- Closes the outer end of a plastic cover over a small belt drive, so that the belt can be reached for service.
- Datum: midway between the cover's two screw columns; x along the cover.
- Cover: outline x −51.25 to 50.25, y ±24, corner radius 3, wall 2 mm thick, 57 mm deep.
- Screw columns: 10 mm square with 4.5 mm holes at (0, ±18). M4 screws, stocked in 5 mm steps, pass through lid and cover into a tapped 5 mm plate behind.
- The far ends of the rim have no screw and must still stay shut; allow 10 N of push there.
- Rain, dust, knocks from hands and tools.
- 20 a year.

Only two screws hold the lid, both on its middle line, so its ends reach 50 mm out unsupported and must be stiff. A 3 mm aluminium strip 48 mm wide bends 10 × 50³ / (3 × 69,000 × 108) = 0.06 mm under 10 N. At 2 mm it would bend more than three times as far.

Three millimetres also suit the screws: 3 + 57 + 5 = 65 mm, so they fill the thread behind and do not stick out.

The lid is a flat laser-cut piece of 5052-H32. Its outline is the cover's own, 101.5 × 48 mm with 3 mm corners, so no edge stands proud to catch a sleeve. Two 4.5 mm holes take the screws. It is tumbled, because hands meet its edges, and then anodised.

CAD program (build123d, mm):

```python
"""Belt lid. The brief's datum, midway between the screw columns, lies here at x = -27.75, y = 27; z = 0 is the face on the cover's rim."""

from build123d import *

CLEAR = {3: 3.4, 4: 4.5, 5: 5.5, 6: 6.6, 8: 9.0}
SHEET = 3
SLIDE_MOTOR_V = -55.5
HEAD_V = (-79, 22.5)
HEAD_W = (3, 51)
COVER_SCREWS = [(SLIDE_MOTOR_V / 2, w) for w in (9, 45)]
CUT = Mode.SUBTRACT
UP, DOWN, FORE, AFT, LEFT, RIGHT = (Vector(v) for v in ((0, 0, 1), (0, 0, -1), (1, 0, 0), (-1, 0, 0), (0, 1, 0), (0, -1, 0)))


def prism(points, plane, height, mode=Mode.ADD, corner=0):
    """An outline on a plane, extruded along the plane's normal."""
    with BuildSketch(plane, mode=Mode.PRIVATE) as outline:
        Polygon(*points, align=None)
        if corner:
            fillet(outline.vertices(), corner)
    extrude(outline.sketch, amount=height, dir=plane.z_dir, mode=mode)


def block(x, y, z, mode=Mode.ADD, corner=0):
    """A block between pairs of limits, with round upright corners."""
    prism([(x[0], y[0]), (x[1], y[0]), (x[1], y[1]), (x[0], y[1])], Plane.XY.offset(z[0]), z[1] - z[0], mode, corner)


def rod(d, start, along, length, mode=Mode.ADD):
    with BuildSketch(Plane(start, z_dir=along), mode=Mode.PRIVATE) as disc:
        Circle(d / 2)
    extrude(disc.sketch, amount=length, dir=along, mode=mode)


def holes(d, points, along=UP, depth=60):
    for point in points:
        rod(d, point, along, depth, CUT)


with BuildPart() as part:
    block(HEAD_V, HEAD_W, (0, SHEET), corner=3)
    holes(CLEAR[4], [(v, w, 0) for v, w in COVER_SCREWS])

result = part.part
```
